Water crosses from a printed fork arm into a printed cover and back into a hollow wheel shaft, at 0.2 bar. Seal the joint between arm and cover.

Coordinates are (y, z) in mm from the wheel's axis. Both faces share one outline: 8 wide from z −7 to 22.5, corners 1.5, and 15 wide from z −7 to 6, corners 3, centred on y 0. The 2 mm water ports are at (−1.6, 19.5) and (0, 0). A 1.6 mm groove in the cover joins them through (−1.6, 6). Three M1.6 screws at (±5.2, 0) and (1.8, 12) pass through 3.2 mm bosses, which hold the faces 1 mm apart.

The faces are as printed, and the screws are small, so it should seal under little force. Five a year.

Printed faces and M1.6 screws call for something soft. Closed-cell EPDM foam, 1.5 mm thick, is squeezed by a third when the bosses meet the arm. It fills the faces' roughness and doesn't soak up water.

The laser cuts it to the faces' shared outline, with a 2 mm hole at each port. Between the ports the foam stays whole and closes the cover's groove, so the groove becomes a pipe.

Each boss gets a 3.4 mm wide notch, open to the nearest edge. A closed hole would leave a web of only 0.5 to 0.6 mm, which would tear.

The tightest place is beside the upper screw, where 0.9 mm of foam separates groove and notch. That spot needs a leak test.

The part in build123d (millimetres):

```python
"""Cover gasket. Closed-cell EPDM foam, squeezed by a third.

Drawn flat, with y and z as the sketch's x and y; the wheel's axis is at (-16, 14).
"""

import math
from build123d import *

TRAIL = 16
CHANNEL_D = 2
CHANNEL_Z = 33.5
FORK_T = 8
FORK_Z0 = 7
BAR_Z1 = 36.5
CHEEK_W, CHEEK_Z1 = 15, 20  # the water side's arm widens round the shaft
ROLLER_D = 28
ROLLER_Z = ROLLER_D / 2
COVER_SCREWS = [(-TRAIL - 5.2, ROLLER_Z), (-TRAIL + 5.2, ROLLER_Z), (-TRAIL + 1.8, 26)]
CONDUIT_Y = -TRAIL - 1.6
GASKET_T = 1.5
GASKET_NOTCH_W = 3.4
BASE = (Align.CENTER, Align.CENTER, Align.MIN)
CUT = Mode.SUBTRACT


def rod(d, z0, z1, at=((0, 0),), mode=Mode.ADD):
    """Cylinders along z."""
    with Locations(*[(x, y, z0) for x, y in at]):
        Cylinder(d / 2, z1 - z0, align=BASE, mode=mode)


def hole(d, z0, z1, at=((0, 0),)):
    rod(d, z0, z1, at, CUT)


def cheek_outline():
    """The water side of the fork, as (y, z); its gasket and cover share it."""
    with BuildSketch() as cheek:
        with Locations((-TRAIL, (FORK_Z0 + BAR_Z1) / 2)):
            RectangleRounded(FORK_T, BAR_Z1 - FORK_Z0, 1.5)
        with Locations((-TRAIL, (FORK_Z0 + CHEEK_Z1) / 2)):
            RectangleRounded(CHEEK_W, CHEEK_Z1 - FORK_Z0, 3)
    return cheek.sketch


GASKET_PORTS = [(CONDUIT_Y, CHANNEL_Z), (-TRAIL, ROLLER_Z)]


def gasket_outline():
    """The cheek, notched round the cover's bosses."""
    with BuildSketch() as outline:
        add(cheek_outline())
        for y, z in COVER_SCREWS:
            SlotCenterPoint((y + math.copysign(GASKET_NOTCH_W, y + TRAIL), z), (y, z), GASKET_NOTCH_W, mode=CUT)
    return outline.sketch


with BuildPart() as gasket:
    extrude(gasket_outline(), GASKET_T, dir=(0, 0, 1))
    hole(CHANNEL_D, 0, GASKET_T, GASKET_PORTS)

result = gasket.part
```
